The arm swings about 27° each way on a driven hub at the shoulder of a toy robot. If a child twists it, it must give way at roughly 20 to 40 N mm and click on, unharmed.

Origin on the shoulder axis, y up, z outward from the robot's middle:
- Hub: 11.6 mm across, narrowing to 11.4 at its end at z 39. A web from z 37.3 to 39 has a 4.9 mm hole. Twelve notches, 0.73 mm deep and 1.35 wide with 55° flanks, run round its rim from z 36 outward. A peg on the hub's inner end, 4.5 mm from the axis, rides in a slanted slot of the leg and drives the hub. One notch is in line with the peg, which stands 138° from +x (the robot's back) toward +y with the arm as drawn.
- Screw: 2.3 × 8 mm tapping with a 6 mm washer, put in from the hub's inner side.
- Torso: its side reaches z 34.
- Leg: the hip reaches z 38.2 from y −44 down, and the knee z 41.9 from y −77 down.

The robot may be 125 mm wide in all. Hand, sleeve and elbow should be recognisable. 30,000 a year, used indoors.

A screw alone would either lock the arm or let it flop, so the hold comes from a springy leaf. It is 8 mm wide and 1.1 mm thick at its tip, stands beside the hub, and has a ridge that lies in one notch. A gap in the collar next to it leaves it free to bend. I estimate that it clicks over at about 30 N mm, to be tested.

A 4.7 mm boss turns in the hub's hole. It ends 0.1 mm beyond the web, so the washer clamps on the boss and the arm stays free. A 10.6 mm collar bears on the hub's end.

The arm is an ABS shell with 1.5 mm walls, injection moulded and open toward the body, so it draws straight out sideways. The open edge is at z 35.5 at the shoulder and slants outward by 5° going down, which carries it past hip and knee. The forearm's crest, at z 56, sets the robot's width at 112 mm. Finger, cuff and sleeve lines are 0.3 mm grooves.

The model, in FreeCAD:

```python
"""Left arm."""

import FreeCAD as App
import Part
from FreeCAD import Vector
from math import asin, atan2, copysign, cos, degrees, hypot, radians, sin, tan

WALL = 1.5
DRAFT = 1.0
PIN_DRAFT = 0.6  # bosses, ribs and bores
GROOVE_W, GROOVE_DEEP = 0.6, 0.3  # styling lines
PILOT_D = 1.9
THROW = 4  # crank radius
CRANK_ANGLE = 18  # the right pin stands forward and this far above level
GUIDE_AT = (-2, 47.5)  # guide pin, back and up from the crankshaft
LEFT_PITCH = 2.4  # left sole, toe down
HIP_H = 89  # crank pin above the sole
SHOULDER_AT = (3.6, 54)  # back and up from the crankshaft
PEG_R = 4.5
PEG_LEAN = 32
RIB = 1.1
ARM_IN, ARM_SPLAY = 35.5, 5  # the open side at the shoulder, and its slant
ARM_BASE = ARM_IN - 2.5
SHOULDER_RIM = [(1, 12), (-7.5, 8.8), (-11.5, 0), (-8.5, -10), (-1.5, -16), (8, -14.5), (15.5, -7.5), (15, 2), (9.5, 9.2)]
SHOULDER_TOP = (3.5, -2, 54.4)
SLEEVE = [((-6, -9), (11, 0), 50.5), ((0, -17), (20, -10), 51.8), ((4.5, -25.5), (27.5, -21.5), 52.6), ((5.5, -33), (29, -33), 52.6), ((2.8, -43), (24.5, -50), 52.2)]  # (front, back, z of the crest)
FOREARM = [((2.5, -41), (26.5, -47), 52.9), ((-3.2, -46.8), (26, -55.5), 55), ((-8, -53.5), (25, -63.5), 56), ((-9, -58.5), (23, -68.5), 55.9)]
HAND_RIM = [(8, -48), (-3, -54), (-6.5, -63), (-5.5, -72), (-2, -78.5), (7, -78.5), (16, -74.5), (21.5, -66), (20, -54)]
HAND_TOP = (8.5, -62, 54.7)
THUMB_RIM = [(-2, -51), (-7, -56), (-8.4, -62), (-7.2, -69), (-2.5, -69.5), (1.5, -62), (1.5, -54)]
THUMB_TOP = (-3, -61, 48.5)
ELBOW_AT, ELBOW_R = (19.5, -27.5), 6.3
SLEEVE_LINES = [((1.2, -25), (30.5, -20.8)), ((2, -26.5), (31, -22.5)), ((3, -31.5), (33, -30))]
CUFF_LINES = [((9, -59.8), (28, -65.7)), ((9, -62), (27, -67.6))]
FINGER_LINES = [((4, -64), (-0.5, -81)), ((10, -66), (5.5, -81)), ((15.5, -68), (11.5, -80)), ((-4, -67), (19, -75)), ((-6, -71.5), (14, -77.5))]
THUMB_LINES = [((-10, -59.5), (3, -61.5)), ((-10, -64.5), (3, -66))]
HUB_OUT = 39
HUB_WEB_Z = 37.3
ARM_BOSS_D = 4.7
ARM_COLLAR_D = 10.6
ARM_PLAY = 0.1
CLICKS, CLICK_Z, CLICK_R, CLICK_LAND, CLICK_FLANK = 12, 36.3, 5.1, 0.3, 55  # a forced arm clicks over at about 30 N mm
PAWL_W, PAWL_IN, PAWL_NOTCH = 8, 5.85, 5  # the arm's leaf, and the notch that it lies in, counted from the peg


def polar(length, angle, start=(0, 0)):
    return start[0] + length * cos(radians(angle)), start[1] + length * sin(radians(angle))


def turned(point, angle):
    return polar(hypot(*point), degrees(atan2(point[1], point[0])) + angle)


def less(a, b):
    return a[0] - b[0], a[1] - b[1]


def heading(a, b):
    return degrees(atan2(b[1] - a[1], b[0] - a[0]))


def hip_at(side):
    """The crank pin of the left (1) or right (-1) leg, from the crankshaft."""
    return polar(side * THROW, -CRANK_ANGLE)


GUIDE_SLOT_ANGLE = heading(hip_at(1), GUIDE_AT) - LEFT_PITCH
MID_PITCH = heading((0, 0), GUIDE_AT) - GUIDE_SLOT_ANGLE
PEG_SLOT_AT = less(turned(polar(PEG_R - 0.4, 90 + PEG_LEAN, SHOULDER_AT), -MID_PITCH), (0, -HIP_H))
PEG_SLOT_ANGLE = 90 + PEG_LEAN - MID_PITCH


def leg_pitch(side):
    return heading(hip_at(side), GUIDE_AT) - GUIDE_SLOT_ANGLE


def peg_angle(side):
    """Where the leg's slanted slot holds the shoulder crank's peg."""
    along = PEG_SLOT_ANGLE + leg_pitch(side)
    slot = less(turned(less(PEG_SLOT_AT, (0, HIP_H)), leg_pitch(side)), less(SHOULDER_AT, hip_at(side)))
    return along + degrees(asin(turned(slot, -along)[1] / PEG_R))


def slope(angle):
    return tan(radians(angle))


def outline(corners, z, inset=0):
    """A closed polygon at z through corners (x, y), moved to their left by inset."""
    points, moved = [Vector(x, y, z) for x, y in corners], []
    for k, point in enumerate(points):
        a = (point - points[k - 1]).normalize()
        b = (points[(k + 1) % len(points)] - point).normalize()
        moved.append(point + Vector(-a.y - b.y, a.x + b.x, 0) * (inset / (1 + a.dot(b))))
    return Part.makePolygon(moved + [moved[0]])


def frame(x0, x1, y0, y1):
    return [(x0, y0), (x1, y0), (x1, y1), (x0, y1)]


def pad(corners, z0, z1, draft=DRAFT):
    """A block from an outline at z0 to z1; it narrows on the way, or widens if the draft is negative."""
    return Part.makeLoft([outline(corners, z0), outline(corners, z1, abs(z1 - z0) * slope(draft))], True, True)


def pin(at, d, z0, z1, draft=PIN_DRAFT):
    """A round boss or hole, d across at z0; it narrows toward z1, or widens if the draft is negative."""
    length = abs(z1 - z0)
    return Part.makeCone(d / 2, d / 2 - length * slope(draft), length, Vector(at[0], at[1], z0), Vector(0, 0, z1 - z0))


def lead_in(at, d, z, way, size=0.3):
    """The chamfer at the mouth z of a hole that runs toward way."""
    return pin(at, d + 2 * size + 0.2, z - 0.1 * way, z + (size + 0.1) * way, 45)


def stroke(a, b, width):
    along = heading(a, b)
    return [polar(width / 2, along + turn, end) for end, turn in ((a, -90), (b, -90), (b, 90), (a, 90))]


def bore(at, d, z0, z1, size=0.3):
    """A drafted hole, d across at its chamfered mouth z0."""
    way = copysign(1, z1 - z0)
    return pin(at, d, z0 - 0.1 * way, z1).fuse(lead_in(at, d, z0, way, size))


def trimmed(shape, point, normal):
    """The shape without what lies beyond a plane, on the side of its normal."""
    beyond = Part.makeBox(400, 400, 200, Vector(-200, -200, 0))
    place = App.Placement(point, App.Rotation(Vector(0, 0, 1), normal))
    return shape.cut(beyond.transformed(place.toMatrix()))


def mound(rim, top, inset):
    """A dome over a smooth rim, lofted through ever smaller copies of it up to its crown."""
    middle, high, base = Vector(top[0], top[1], 0), top[2] - inset - ARM_BASE, ARM_BASE
    corners, points = [Vector(x, y, 0) for x, y in rim], []
    for k, p in enumerate(corners):
        along = (corners[(k + 1) % len(rim)] - corners[k - 1]).normalize()
        points.append(p + Vector(-along.y, along.x, 0) * inset)
    sections = []
    for size, rise in ((1, 0), (0.98, 0.25), (0.93, 0.5), (0.82, 0.72), (0.63, 0.88), (0.38, 0.97), (0.12, 1)):
        spots = [middle + (p - middle) * size + Vector(0, 0, base + rise * high) for p in points]
        curve = Part.BSplineCurve()
        curve.interpolate(Points=spots, PeriodicFlag=True, Parameters=[float(k) for k in range(len(rim) + 1)])
        sections.append(Part.Wire([curve.toShape()]))
    return Part.makeLoft(sections, True, False, False, 8)


def vault(stations, inset, ends=0):
    """A half tube lofted through arches (front foot, back foot, z of the crest); ends shortens it."""
    sections = []
    for k, (front, back, crest) in enumerate(stations):
        across = Vector(back[0] - front[0], back[1] - front[1], 0).normalize()
        along = Vector(across.y, -across.x, 0) * (ends * ((k == 0) - (k == len(stations) - 1)))
        a = Vector(*front, ARM_BASE) + across * inset + along
        b = Vector(*back, ARM_BASE) - across * inset + along
        poles = [a + (b - a) * s + Vector(0, 0, h * (crest - inset - ARM_BASE)) for s, h in ((0, 0), (0.02, 0.72), (0.04, 1.24), (0.96, 1.24), (0.98, 0.72), (1, 0))]
        arch = Part.BezierCurve()
        arch.setPoles(poles)
        sections.append(Part.Wire([arch.toShape(), Part.makeLine(b, a)]))
    return Part.makeLoft(sections, True, False, False, 8)


def cuff(inset):
    """The forearm, with drafted steps at both ends."""
    part = vault(FOREARM, inset, -2)
    for (front, back, _), way in ((FOREARM[0], -1), (FOREARM[-1], 1)):
        out = Vector(*polar(way, heading(front, back) - 90), 0)
        part = trimmed(part, Vector(*front, ARM_IN) - out * inset, out + Vector(0, 0, slope(2)))
    return part


def lines_on(body, lines):
    """Styling grooves, down to the body given."""
    bars = [pad(stroke(a, b, GROOVE_W), ARM_BASE + 0.5, ARM_BASE + 30, -PIN_DRAFT) for a, b in lines]
    return bars[0].multiFuse(bars[1:]).cut(body)


def joined(shapes):
    whole = shapes[0]
    for shape in shapes[1:]:
        whole = whole.fuse(shape)
    return whole


def arm_form(inset):
    return joined([
        mound(SHOULDER_RIM, SHOULDER_TOP, inset),
        vault(SLEEVE, inset),
        cuff(inset),
        mound(HAND_RIM, HAND_TOP, inset),
        mound(THUMB_RIM, THUMB_TOP, inset),
    ])


def click_flank(r):
    """A point on the flank of the detent's ridge."""
    return r, CLICK_LAND / 2 + (r - CLICK_R) / slope(CLICK_FLANK)


def shoulder_fittings():
    """In the arm: the boss that it turns on, a collar that bears on the hub's end, and the leaf whose ridge lies in the hub's notch.."""
    top = SHOULDER_TOP[2] + 1
    half = [click_flank(CLICK_R), click_flank(PAWL_IN), (PAWL_IN, PAWL_W / 2), (PAWL_IN + RIB, PAWL_W / 2)]
    collar = pin((0, 0), ARM_COLLAR_D, HUB_OUT, top, -PIN_DRAFT)
    collar = collar.cut(pin((0, 0), ARM_COLLAR_D - 2 * RIB, HUB_OUT, top))
    collar = collar.cut(pad(frame(2.5, 9, -9, 9), HUB_OUT, top))
    boss = pin((0, 0), ARM_BOSS_D, HUB_WEB_Z - ARM_PLAY, top, -PIN_DRAFT)
    leaf = pad([(x, -y) for x, y in half] + half[::-1], CLICK_Z, top, -PIN_DRAFT)
    fittings = joined([collar, boss, leaf])
    return fittings.rotated(Vector(0, 0, 0), Vector(0, 0, 1), peg_angle(1) - PAWL_NOTCH * 360 / CLICKS)


def make_left_arm():
    crown = SHOULDER_TOP[2] - WALL
    arm = joined([
        mound(SHOULDER_RIM, SHOULDER_TOP, 0),
        vault(SLEEVE, 0).cut(lines_on(vault(SLEEVE, GROOVE_DEEP, -1), SLEEVE_LINES)),
        vault(SLEEVE, -0.4).common(pin(ELBOW_AT, 2 * ELBOW_R, ARM_IN + 8, ARM_IN + 30)),
        cuff(0).cut(lines_on(vault(FOREARM, GROOVE_DEEP, -3), CUFF_LINES)),
        mound(HAND_RIM, HAND_TOP, 0).cut(lines_on(mound(HAND_RIM, HAND_TOP, GROOVE_DEEP), FINGER_LINES)),
        mound(THUMB_RIM, THUMB_TOP, 0).cut(lines_on(mound(THUMB_RIM, THUMB_TOP, GROOVE_DEEP), THUMB_LINES)),
    ])
    arm = trimmed(arm, Vector(0, 0, ARM_IN), Vector(0, -sin(radians(ARM_SPLAY)), -cos(radians(ARM_SPLAY))))
    arm = arm.cut(arm_form(WALL).cut(shoulder_fittings()))
    # the hole that a tapping screw cuts its thread in
    return arm.cut(bore((0, 0), PILOT_D, HUB_WEB_Z - ARM_PLAY, crown - 1, 0.25))


result = make_left_arm()
Part.show(result)
```
